Job: house the gear motor of a driven wheel and join it to the foot of the robot's leg. Measure from the outer end face, inward along the axle.

The gear motor bolts on there through six 5.5 mm holes on a 79 mm circle, with an 88 mm flange and a 68 mm pilot 4 mm long. The pilot need not locate anything, since the wheel has its own bearings. The screws reach 12 mm in. The motor is 60 mm in diameter and ends at 134 mm; its plug ends at 142.

The leg, a 50 × 70 aluminium tube, is welded on from above, centred at 40 mm, and its foot is cut to suit. Five leads up to 3.5 mm thick come down inside it and run back beside the motor. A cap with a 69.9 mm spigot, 9 mm long, and an O-ring closes the inner end with three M5 screws. An M8 breather must drain the lowest side.

The wheel puts 168 N·m of bending on the outer face. Wet soil. 60 a year.

A round case that is sealed at each end is lathe work, and 6061 welds to the aluminium leg. I turn it 88 mm outside, like the gear flange, and 152 mm long: plug and cap spigot take 151.

The bore is 70 mm. That suits the cap's spigot and leaves 5 mm round the motor for the leads. Over the outer 26 mm it narrows to 68.5, half a millimetre over the pilot, because welding pulls the tube out of round.

The 9 mm wall puts the 79 mm screw circle in its middle. The six M5 holes are 14 mm deep for 12 mm of screw. At 168 N·m the most loaded screw sees 4 × 168 / (6 × 0.079) = 1.4 kN, which an M5 carries easily. Three more holes take the cap.

A 25 mm hole on top opens into the leg for the leads. The breather's M8 hole is underneath, 130 mm in. On the bare round the breather's 12 mm hexagon would stand 0.4 mm clear at its sides and could let wet in past the thread. So a flat 16 mm across and 0.8 mm deep is milled round the hole as its seat. That leaves 8.2 mm of wall for the breather's 8 mm thread. The cap's spigot has only 0.05 mm a side, which the weld's pull or a coat of powder can take up. So the inner 10 mm of the bore is left 0.5 mm small and bored to 70 mm after welding. The program draws the bore as finished, at 70 mm, and notes the allowance beside it. Powder coat goes on last, with the bore, both end faces, the breather's flat and all threads masked.

The part in FreeCAD (millimetres):

```python
"""Barrel, along z (the U in the names). The outer end face is at z = 40 and inward is -z; the leg's middle is at z = 0. +y is up."""

import math
import FreeCAD as App
import Part
from FreeCAD import Vector

BARREL_D, BARREL_BORE, BARREL_IN, BARREL_OUT = 88, 70, -112, 40  # as finished: the bore's inner 10 mm is turned to 69.5, and bored to 70 after welding
BARREL_PCD, BARREL_TAP, BARREL_CABLE_HOLE, BARREL_SEAT, BARREL_SEAT_U = 79, 14, 25, 68.5, 14
BREATHER_U = -90  # under the motor's inner end
BREATHER_FLAT, BREATHER_FLAT_DEEP = 16, 0.8  # milled seat for the breather's hexagon


def sin(degrees):
    return math.sin(math.radians(degrees))


def cos(degrees):
    return math.cos(math.radians(degrees))


def polar(radius, degrees):
    return radius * cos(degrees), radius * sin(degrees)


def half_section(corners):
    """(radius, z) corners of a turned piece, to be revolved about z."""
    points = [Vector(r, 0, z) for r, z in corners]
    return Part.Face(Part.makePolygon(points + points[:1]))


def ring(count, pcd, start=0):
    return [polar(pcd / 2, start + 360 * k / count) for k in range(count)]


BARREL_OUTSIDE = [(BARREL_D / 2 - 0.5, BARREL_IN), (BARREL_D / 2, BARREL_IN + 0.5), (BARREL_D / 2, BARREL_OUT - 0.5), (BARREL_D / 2 - 0.5, BARREL_OUT)]
BARREL_INSIDE = [(BARREL_BORE / 2 + 0.7, BARREL_IN), (BARREL_BORE / 2, BARREL_IN + 2), (BARREL_BORE / 2, BARREL_SEAT_U - 1), (BARREL_SEAT / 2, BARREL_SEAT_U),
                 (BARREL_SEAT / 2, BARREL_OUT - 0.5), (BARREL_SEAT / 2 + 0.5, BARREL_OUT)]
FLANGE_HOLES, CAP_HOLES = ring(6, BARREL_PCD), ring(3, BARREL_PCD, 90)

barrel = half_section(BARREL_OUTSIDE + BARREL_INSIDE[::-1]).revolve(Vector(0, 0, 0), Vector(0, 0, 1), 360)

holes = [Part.makeCylinder(5 / 2, BARREL_TAP, Vector(x, y, BARREL_OUT - BARREL_TAP)) for x, y in FLANGE_HOLES]
holes += [Part.makeCylinder(5 / 2, BARREL_TAP, Vector(x, y, BARREL_IN)) for x, y in CAP_HOLES]
holes.append(Part.makeCylinder(BARREL_CABLE_HOLE / 2, BARREL_D / 4, Vector(0, BARREL_D / 2, 0), Vector(0, -1, 0)))
breather = Vector(0, -BARREL_D / 2, BREATHER_U)
holes.append(Part.makeCylinder(4, BARREL_D / 4, breather, Vector(0, 1, 0)))
holes.append(Part.makeCylinder(BREATHER_FLAT / 2, BREATHER_FLAT_DEEP, breather, Vector(0, 1, 0)))

for hole in holes:
    barrel = barrel.cut(hole)

result = barrel
Part.show(result)
```
